- Closes the rear of a joint motor, holds the rotor's rear bearing and carries driver board and cover.
- Datum: drum's rear face, z = 0, +z into the motor; 0° at the connector.
- Drum: bore 68.3 mm; nine M3 screws on 73 mm from 0°.
- Rotor bearing 16 × 5 mm, z = -0.7 to 4.3, sliding, pushed forward with 20 N by a 0.9 mm high wave washer.
- Rotor disc: rear face z = 3.7, dished to 4.9 inside 20.6 mm diameter.
- Encoder gears below z = -2.9: one on the axis with a 5.8 mm hub to the shaft, one 14.65 mm away at 90° on a 7 × 3 mm bearing, z = -1.2 to 1.8.
- Board: top z = -8.4, M2 at radius 25.5, 25/112/248/335°.
- Cover: bore 61.2 mm, screw seats z = -10.7, M2 at radius 26.6 from 45°, four. Its wall, 64 mm across outside, has a socket window at 0°, 16.4 mm wide and open to the rim, which this plate closes; the socket's top is z = -3.3.
- Lead guard on the drum's wall at 180°: from z = 0 forward and x = -22.3 outward, 18.2 mm wide at the pilot. Its lead plug, 3.2 × 17.6 mm, passes at x = -24, with live solder joints out to x = -27.7.
- A rear bracket clamps through it: 17 N m.
- 10,000 a year.

Eight pillars, two bearing seats and two pilots on one thin plate make this a die casting, in A380.

The rotor's air gap depends on this plate, so the 68.27 mm pilot and the 16.01 mm bearing seat are cut in one set-up. The seat lets the outer ring slide under the wave washer's push, and its 0.9 mm floor has a 12 mm hole for the encoder hub. The boss is 19.4 mm across at its top and ends at z = 4.0, inside the rotor's dish.

The plate is 1.2 mm thick, with six ribs 1.4 mm high between boss and pilot. A web joins the two bearing bosses.

The pillars are 9.5 mm long for the cover and 7.2 mm for the board. They are 4.2 mm across at the tip and thicken toward the plate by 2° for release. A slot 6.8 mm long radially lets the lead plug through and keeps the plate over 1 mm from the solder joints; both pilots are cut away there. The plate is painted, with the fits masked.

The model, in CadQuery:

```python
"""Rear plate. z = 0 is its face toward the cover, 1.2 mm behind the drum's rear face, so the brief's heights are 1.2 less than these."""

import math
import cadquery as cq

M2 = dict(d=2, pitch=0.4, drill=1.6, clear=2.2)
M3 = dict(d=3, pitch=0.5, drill=2.5, clear=3.2)
LEAD_IN = 0.3  # chamfer on seats and spigots
EDGE = 0.2  # broken edge
DRAFT = 3  # degrees, on die-cast lugs, ribs and bosses
CAST_FILLET, SMALL_FILLET = 0.8, 0.5
SEAT_PLAY = 0.02  # on the diameter, where the encoder wheel's bearing is set in retaining compound
CASE_D = 78.5
COVER_D, COVER_H = 64, 13.5
MOUNT_CIRCLE, MOUNTS = 73, 9  # mounting face, front and rear: 9 x M3 on PCD 73
ROTOR_BEARING = dict(bore=5, outer=16, width=5, shoulder=8.5)  # 625
WHEEL_BEARING = dict(bore=3, outer=7, width=3, shoulder=4.3)  # 683
WAVE_H = 0.9
STATOR_D = 62.4
AIR_GAP = 0.3
MAGNET_T = 1
YOKE_T = 1.4  # it carries half a pole's flux to each side
YOKE_BORE = STATOR_D + 2 * (AIR_GAP + MAGNET_T)
YOKE_D = YOKE_BORE + 2 * YOKE_T
DISC_BOSS_H = 0.6
DISH_H = 1.2
PINION = dict(module=0.5, teeth=27, shift=0, backlash=0.06)
WHEEL = dict(module=0.5, teeth=31, shift=0, backlash=0.06)
WHEEL_Y = PINION["module"] * (PINION["teeth"] + WHEEL["teeth"]) / 2 + 0.15  # room for moulded teeth that swell
PILOT_D = YOKE_D + 0.5
REAR_D, REAR_T = 78, 1.2
PILOT_L, PILOT_WALL, PILOT_PLAY = 1.6, 1.4, 0.03
REAR_BOSS_D, REAR_BOSS_HOLE, REAR_BOSS_FLOOR, REAR_RIBS, RIB_W, RIB_H = 19.4, 12, 0.9, 6, 1.6, 1.4
WHEEL_BOSS_D, WHEEL_BOSS_H, WHEEL_HOLE = 10.4, 4, 5.6
COVER_PILOT_D, COVER_PILOT_H = 60.8, 1
PILLAR_D, PILLAR_THREAD_L, PILLAR_DRILL_L = 4.2, 5.3, 6.5
GUARD_R = YOKE_D / 2 + 0.6
PLUG_X = -24
PLUG_W = 17.8
PLUG_T = 3.4
LEAD_SLOT_W, LEAD_SLOT_PLAY = 6.8, 0.1  # the rear plate stays a millimetre from the soldered tails
COVER_SCREWS, COVER_SCREW_R, COVER_SCREW_START = 4, 26.6, 45
POCKET_L = 2.6
POCKET_WALL = 1.4
PORT_W = 16.2
SILL_H = 1.2
BOARD_T = 1.6
BOARD_SCREW_R, BOARD_SCREW_ANGLES = 25.5, (25, 112, 248, 335)
BOARD_Z = 4.7
ROTOR_Z = 18.4
BOARD_TOP_Z = BOARD_Z + BOARD_T
ROTOR_BEARING_Z = ROTOR_Z + DISH_H - DISC_BOSS_H - ROTOR_BEARING["width"]


def polar(radius, angle):
    return radius * math.cos(math.radians(angle)), radius * math.sin(math.radians(angle))


def circle_of(radius, count, start=0):
    return [polar(radius, start + 360 * k / count) for k in range(count)]


def lean(height, angle=DRAFT):
    return height * math.tan(math.radians(angle))


MOUNT_AT = circle_of(MOUNT_CIRCLE / 2, MOUNTS)
COVER_SCREW_AT = circle_of(COVER_SCREW_R, COVER_SCREWS, COVER_SCREW_START)
BOARD_SCREW_AT = [polar(BOARD_SCREW_R, angle) for angle in BOARD_SCREW_ANGLES]


def half_section(points):
    """The sketch that is revolved about z."""
    outline = [point[:2] for point in points]
    section = cq.Sketch().polygon([*outline, outline[0]])
    for radius, z, corner in (point for point in points if len(point) == 3):
        section = section.reset().vertices(cq.selectors.NearestToPointSelector((radius, z, 0))).fillet(corner)
    return section.reset()


def turned(points):
    return cq.Workplane("XZ").placeSketch(half_section(points)).revolve(360, (0, 0, 0), (0, 1, 0))


def spokes(z, inner, outer, width, count, start=0):
    return cq.Workplane("XY", origin=(0, 0, z)).polarArray((inner + outer) / 2, start, 360, count).rect(outer - inner, width)


ROTOR_SEAT_FLOOR = ROTOR_BEARING_Z - WAVE_H - COVER_H
ROTOR_SEAT_TOP = ROTOR_BEARING_Z + ROTOR_BEARING["width"] - LEAD_IN - COVER_H
ROTOR_SEAT_D = ROTOR_BEARING["outer"] + 0.01  # H7: the outer ring slides under the wave washer
PILOT_R = (PILOT_D - PILOT_PLAY) / 2
COVER_PILLAR_L, BOARD_PILLAR_L = COVER_H - POCKET_L - POCKET_WALL, COVER_H - BOARD_TOP_Z
PILOT_TOP, PILOT_IN, BOSS_R, RIM_R = REAR_T + PILOT_L, PILOT_R - PILOT_WALL, REAR_BOSS_D / 2, COVER_PILOT_D / 2
BOSS_END = ROTOR_SEAT_FLOOR - REAR_BOSS_FLOOR
DRIVER_SIDE = [(0, BOSS_END), (BOSS_R - 0.6, BOSS_END), (BOSS_R - 0.5, 0, SMALL_FILLET), (RIM_R - 1.9, 0), (RIM_R - 1.8, -COVER_PILOT_H), (RIM_R - 0.1, -COVER_PILOT_H, LEAD_IN),
               (RIM_R, 0), (REAR_D / 2 - 0.05, 0, EDGE)]
MOTOR_SIDE = [(PILOT_IN, PILOT_TOP), (PILOT_IN - 0.15, REAR_T, CAST_FILLET), (BOSS_R + 0.2, REAR_T, CAST_FILLET), (BOSS_R, ROTOR_SEAT_TOP)]
REAR_SECTION = [*DRIVER_SIDE, (REAR_D / 2, REAR_T), (PILOT_R, REAR_T), (PILOT_R, PILOT_TOP - LEAD_IN), (PILOT_R - LEAD_IN, PILOT_TOP), *MOTOR_SIDE, (0, ROTOR_SEAT_TOP)]
PILLARS = ((COVER_SCREW_AT, COVER_PILLAR_L), (BOARD_SCREW_AT, BOARD_PILLAR_L))


def rear_plate_body(section):
    """The plate with its pilots, bearing bosses, ribs, pillars and lead slot, before any hole."""
    sill = turned([(RIM_R - 1, 0), (RIM_R - 0.9, -SILL_H), (COVER_D / 2 - 0.05, -SILL_H), (COVER_D / 2, 0)])
    sill = sill.intersect(spokes(0, 0, CASE_D / 2, PORT_W - 0.2, 1).extrude(SILL_H, taper=DRAFT).mirror("XY"))  # the sill that closes the socket's window
    boss_h = WHEEL_BOSS_H - REAR_T
    body = (
        turned(section)
        .union(sill)
        .union(spokes(REAR_T, BOSS_R - 0.5, PILOT_IN + 0.5, RIB_W, REAR_RIBS, 180 / REAR_RIBS).extrude(RIB_H, taper=DRAFT))
        .union(cq.Workplane(obj=cq.Solid.makeCone(WHEEL_BOSS_D / 2 + lean(boss_h), WHEEL_BOSS_D / 2, boss_h, cq.Vector(0, WHEEL_Y, REAR_T))))
        .union(spokes(REAR_T, BOSS_R - 1.2, WHEEL_Y - WHEEL_HOLE / 2, WHEEL_HOLE, 1, 90).extrude(boss_h, taper=DRAFT))  # joins the two bosses
    )
    for points, length in PILLARS:
        for x, y in points:
            pillar = cq.Solid.makeCone(PILLAR_D / 2, PILLAR_D / 2 + lean(length, 2), length, cq.Vector(x, y, -length))
            body = body.union(cq.Workplane(obj=pillar))
    # both pilots leave a gap for the lead guard
    gap = (-PLUG_X, GUARD_R + 0.5, PLUG_W + 2, 1, 180)
    body = body.cut(spokes(REAR_T, *gap).extrude(PILOT_TOP, taper=-2 * DRAFT))
    body = body.cut(spokes(0, *gap).extrude(COVER_PILOT_H, taper=-2 * DRAFT).mirror("XY"))
    slot = cq.Sketch().rect(LEAD_SLOT_W, PLUG_W + 2 * LEAD_SLOT_PLAY).vertices().fillet(CAST_FILLET).reset()
    slot_x = PLUG_X + PLUG_T / 2 + LEAD_SLOT_PLAY - LEAD_SLOT_W / 2
    return body.cut(cq.Workplane("XY", origin=(slot_x, 0, 0)).placeSketch(slot).extrude(REAR_T, taper=-2 * DRAFT))


plate = (
    rear_plate_body(REAR_SECTION)
    .copyWorkplane(cq.Workplane("XY", origin=(0, 0, ROTOR_SEAT_TOP)))
    .pushPoints([(0, 0)])
    .cskHole(ROTOR_SEAT_D, ROTOR_SEAT_D + 2 * LEAD_IN, 90, ROTOR_SEAT_TOP - ROTOR_SEAT_FLOOR)
    .pushPoints([(0, 0)])
    .hole(REAR_BOSS_HOLE)
    .pushPoints([(0, WHEEL_Y)])
    .hole(WHEEL_HOLE)
    .pushPoints(MOUNT_AT)
    .hole(M3["clear"])
    .copyWorkplane(cq.Workplane(cq.Plane((0, WHEEL_Y, 0), (1, 0, 0), (0, 0, -1))))
    .pushPoints([(0, 0)])
    .cskHole(WHEEL_BEARING["outer"] + SEAT_PLAY, WHEEL_BEARING["outer"] + 2 * LEAD_IN, 90, WHEEL_BEARING["width"])
)
for points, length in PILLARS:
    for diameter, depth in ((M2["d"], PILLAR_THREAD_L), (M2["drill"], PILLAR_DRILL_L)):
        plate = plate.cut(cq.Workplane("XY", origin=(0, 0, -length)).pushPoints(points).circle(diameter / 2).extrude(depth))

result = plate
```
